A 12 mm ball screw that drives a sliding fork needs its free end carried, in a block that also stops the slide at full stroke. With the screw's axis 16.5 mm above the deck, a 608 bearing (22 x 7 mm) sits on its journal from 1 mm inside the block's rear face and must be free to float lengthwise; the slide strikes a 10 mm pad on that face, 17.5 mm beside the axis, with up to 1270 N. The deck offers two M4 screws from below, which have 0.4 mm of play each way in 4.8 mm holes and reach 10 mm into the block, at ±18 mm from the axis and 8 mm in front of the rear face, and 4 mm dowels, standing 5 mm out of the deck, at ±9 and 12 mm in front; the block has to find its sideways place from the screw, between neighbours at −25.5 and +32.9 mm and under a plate 32 mm above the deck. Build 100 a year.

The stop sets the foot. A push of 1270 N at 16.5 mm height gives 21 N m about the front edge, so each M4 screw, 8 mm from that edge, holds 1.3 kN. The dowels take the push itself. It lands outside them, so the nearer one bears 1270 × 26.5/18 = 1870 N.

They sit in slots 6.5 mm long across the lane and 4.02 mm wide along it. The block is then fixed against the stop but can shift sideways until the screw runs free, and is tightened there.

The bearing's seat is 9 mm deep for a 7 mm ring, which leaves 1 mm at each end for the screw to grow. An 18 mm hole runs on through. At 48 x 16 x 31 mm the block clears the plate above by 1 mm. It is milled from 6061 plate, with foot and seat cut in one set-up so that the axis stays true to the deck.

The model, in FreeCAD:

```python
"""End block. Holds the fork screw's floating bearing, and stops the middle stage; y = 0 is its rear face."""

import FreeCAD as App
import Part
from FreeCAD import Vector

FIXED_H = 31
DOWEL_SLOT = 6.5
SPINDLE_Z = 16.5
NUT_BLOCK_W = 48
NUT_BLOCK_SCREWS = 36
END_BLOCK_T = 16
END_BLOCK_DOWELS = [(-9, -12), (9, -12)]
PITCH = {2.5: 0.45, 3: 0.5, 4: 0.7, 5: 0.8, 6: 1, 8: 1.25, 10: 1.5}  # ISO 261, coarse
PRESS = 0.02
PEG_D = 4
PEG_OUT = 5
UP = (0, 0, 1)
RIGHT = (1, 0, 0)
FRONT = (0, -1, 0)
SIDES = (-1, 1)


def block(x0, x1, y0, y1, z0, z1):
    return Part.makeBox(x1 - x0, y1 - y0, z1 - z0, Vector(x0, y0, z0))


def holes(shape, d, depth, points, way=UP):
    for p in points:
        shape = shape.cut(Part.makeCylinder(d / 2, depth, Vector(*p), Vector(*way)))
    return shape


def tapped(shape, size, depth, points, way=UP):
    """Blind threads, drilled three pitches deeper."""
    shape = holes(shape, size, depth, points, way)
    return holes(shape, size - PITCH[size], depth + 3 * PITCH[size], points, way)


def dowel_slot(x, y, along):
    """The box of a blind slot in a foot, in which a small dowel bears only crosswise."""
    w, d = (DOWEL_SLOT if part else PEG_D + PRESS for part in along[:2])
    return x - w / 2, x + w / 2, y - d / 2, y + d / 2, 0, PEG_OUT + 1


def lead_in(shape, d, points, way, size=0.5):
    for p in points:
        shape = shape.cut(Part.makeCone(d / 2 + size, d / 2, size, Vector(*p), Vector(*way)))
    return shape


def pocket(shape, box, r):
    """Cuts the box (x0, x1, y0, y1, z0, z1) out, with round corners in plan."""
    tool = block(*box)
    upright = [e for e in tool.Edges if abs(e.Vertexes[0].Z - e.Vertexes[1].Z) > 1e-6]
    return shape.cut(tool.makeFillet(r, upright))


END_BLOCK_SLOTS = [dowel_slot(x, y, RIGHT) for x, y in END_BLOCK_DOWELS]

body = block(-NUT_BLOCK_W / 2, NUT_BLOCK_W / 2, -END_BLOCK_T, 0, 0, FIXED_H)
body = holes(body, 18, END_BLOCK_T, [(0, 0, SPINDLE_Z)], FRONT)
body = holes(body, 22, 9, [(0, 0, SPINDLE_Z)], FRONT)  # bearing 608
body = lead_in(body, 22, [(0, 0, SPINDLE_Z)], FRONT)
body = tapped(body, 4, 12, [(s * NUT_BLOCK_SCREWS / 2, -END_BLOCK_T / 2, 0) for s in SIDES])
for slot in END_BLOCK_SLOTS:  # the dowels take the stop's push, and leave the block free across the lane
    body = pocket(body, slot, 1.5)

result = body.removeSplitter()
Part.show(result)
```
